A small robot drives on two of these, so 10,000 are needed a year. Measured from the motor's face, each goes over a 6 mm hub that reaches from 2.5 to 7.5 mm and has a rounded ring, 1.2 mm wide and 0.4 mm high, at 4.5 mm; a 4.7 mm boss stands 1.5 mm out of the face. The axis leans 22° from the vertical, and the smooth indoor floor passes 1.7 mm below it at 7.5 mm from the face. Each carries 0.37 N, pushes with up to 0.3 N and is fitted by hand from the free end of the hub.

The axis stands nearly upright, so the lower edge does the running, not the tread. I give both edges a 0.5 mm radius, so the contact is a rounded shoulder. With a 10 mm outside diameter that shoulder reaches the floor.

Natural rubber grips smooth floors and stretches easily over the hub. The bore is 5.4 mm against the hub's 6 mm, an 11 percent stretch, and a groove in it takes the hub's ring. The groove can strip off the mould's core because the rubber gives.

The end that goes on first has a 0.6 mm chamfer, which opens the bore to 6.6 mm and leads it onto the hub. The tyre is 6.5 mm long and starts 1 mm from the motor's face. The bore is wider than the 4.7 mm boss, so the two don't rub. The mould parts at the upper edge, which keeps its flash away from the running one.

The part in FreeCAD (millimetres):

```python
"""Tyre. Stretched over the hub, whose ring lies in its groove.

z = 0 is the end toward the motor, 1 mm from its face, and z runs away from the motor: the robot's lower edge is the top one here.
"""

import FreeCAD as App
import Part
from FreeCAD import Vector

TYRE_D, TYRE_LENGTH, TYRE_EDGE, TYRE_GAP = 10, 6.5, 0.5, 1
TYRE_BORE, TYRE_STRETCH = 5.4, 0.6
HUB_FROM = 2.5
BARB_Z, BARB_WIDTH, BARB_HEIGHT = 2, 1.2, 0.4  # the ring that keeps the tyre on


def barb(diameter):
    """The section of a ring that stands on that diameter."""
    low, high = Vector(diameter / 2, 0, -BARB_WIDTH / 2), Vector(diameter / 2, 0, BARB_WIDTH / 2)
    arc = Part.Arc(low, Vector(diameter / 2 + BARB_HEIGHT, 0, 0), high).toShape()
    inside = diameter / 2 - BARB_HEIGHT
    lines = Part.makePolygon([high, Vector(inside, 0, high.z), Vector(inside, 0, low.z), low])
    return Part.Face(Part.Wire([arc] + lines.Edges))


tyre = Part.makeCylinder(TYRE_D / 2, TYRE_LENGTH)
tyre = tyre.makeFillet(TYRE_EDGE, [e for e in tyre.Edges if isinstance(e.Curve, Part.Circle)])
tyre = tyre.cut(Part.makeCylinder(TYRE_BORE / 2, TYRE_LENGTH + 2, Vector(0, 0, -1)))

bore_edges = [
    e for e in tyre.Edges
    if isinstance(e.Curve, Part.Circle)
    and abs(e.Curve.Radius - TYRE_BORE / 2) < 1e-4
    and abs(e.CenterOfMass.z) < 1e-4
]
tyre = tyre.makeChamfer(TYRE_STRETCH, bore_edges)

section = barb(TYRE_BORE).translated(Vector(0, 0, HUB_FROM - TYRE_GAP + BARB_Z))
tyre = tyre.cut(section.revolve(Vector(0, 0, 0), Vector(0, 0, 1), 360))

result = tyre.removeSplitter()
Part.show(result)
```
